A short roller chain drives each track of a small robot between fixed shafts 177.4 mm apart. As it wears, two of these parts, one inside each strand, must take up 6 mm of its length between them.

- Mounting: an M8 screw into a flat plate, 67 mm from the nearer shaft's axis, measured along the strand.
- Chain: 17 mm wide over its pins, its middle 10 mm out from the plate. When new, its inner edge runs 7.1 mm from the screw's axis.
- Nearest obstacle: a fixed sleeve whose surface is 24.1 mm from the screw's axis.
- Chain pull 2.6 kN at peak, speed 0.6 m/s, little grease.
- A fitter sets it with hand tools, at any point of its range.
- Wear should fall on this part and not on the chain.

Pushing a strand aside by 16 mm uses 16² / 2 × (1/67 + 1/110) = 3.1 mm of chain, so two strands give the 6 mm. An eccentric disc does this without a slide or a spring: its rim moves by twice its throw, so the throw is 8 mm.

With a 30 mm disc the rim's nearest point is 7 mm from the screw, just clear of a new chain. Its farthest is 23 mm, which misses the sleeve by 1.1 mm however it is turned.

The length is 20 mm, so it covers all of the chain's width. An 8.2 mm hole takes the clamping screw. A 6 mm hole opposite takes a pin to turn the disc while the screw is loose.

Phenolic laminate slides on steel with little grease, and wears before the chain's plates do. It is turned from rod and drilled, with 0.5 mm chamfers. A worn disc costs one screw to replace.

The part in build123d (millimetres):

```python
"""Chain slipper. An eccentric inside each strand, turned by a pin in its small hole and clamped by its screw. The two take up 6 of the chain's length.
The origin is the disc's centre, on the plate; the screw's axis is at x = 8, and z points away from the plate."""

from collections import namedtuple
from build123d import *

SLIPPER_D = 30
SLIPPER_L = 20
SLIPPER_THROW = 8
PITCH = {3: 0.5, 4: 0.7, 5: 0.8, 6: 1, 8: 1.25, 10: 1.5}
DOWN = (0, 0, -1)
Bore = namedtuple("Bore", "kind d at way depth pitch", defaults=[None])  # kind: drill, counterbore, ream, tap (blind) or tap through


def bores(table):
    """The room of machined holes. A blind thread has three pitches of core hole under it."""
    rooms = []
    for b in table:
        mouth = Plane(b.at, z_dir=b.way)
        room = Solid.make_cylinder(b.d / 2, b.depth, mouth)
        if b.kind == "tap":
            pitch = b.pitch or PITCH[b.d]
            room = room.fuse(Solid.make_cylinder((b.d - pitch) / 2, b.depth + 3 * pitch, mouth))
        rooms.append(room)
    return rooms


def half_section(*corners):
    """Half the section of a turned piece, from corners (r, z) or (r, z, chamfer)."""
    points = []
    for before, corner, after in zip(corners[-1:] + corners[:-1], corners, corners[1:] + corners[:1]):
        at = Vector(corner[:2])
        points += [at + (Vector(p[:2]) - at).normalized() * corner[2] for p in (before, after)] if len(corner) > 2 else [at]
    with BuildSketch(Plane.XZ) as section:
        Polygon(*points, align=None)
    return section.sketch


CHAIN_SLIPPER_BORES = [Bore("drill", d, (x, 0, SLIPPER_L), DOWN, SLIPPER_L) for d, x in ((8.2, SLIPPER_THROW), (6, -SLIPPER_THROW))]

with BuildPart() as slipper:
    revolve(half_section((0, 0), (SLIPPER_D / 2, 0, 0.5), (SLIPPER_D / 2, SLIPPER_L, 0.5), (0, SLIPPER_L)), Axis.Z)
    add(bores(CHAIN_SLIPPER_BORES), mode=Mode.SUBTRACT)

result = slipper.part
```
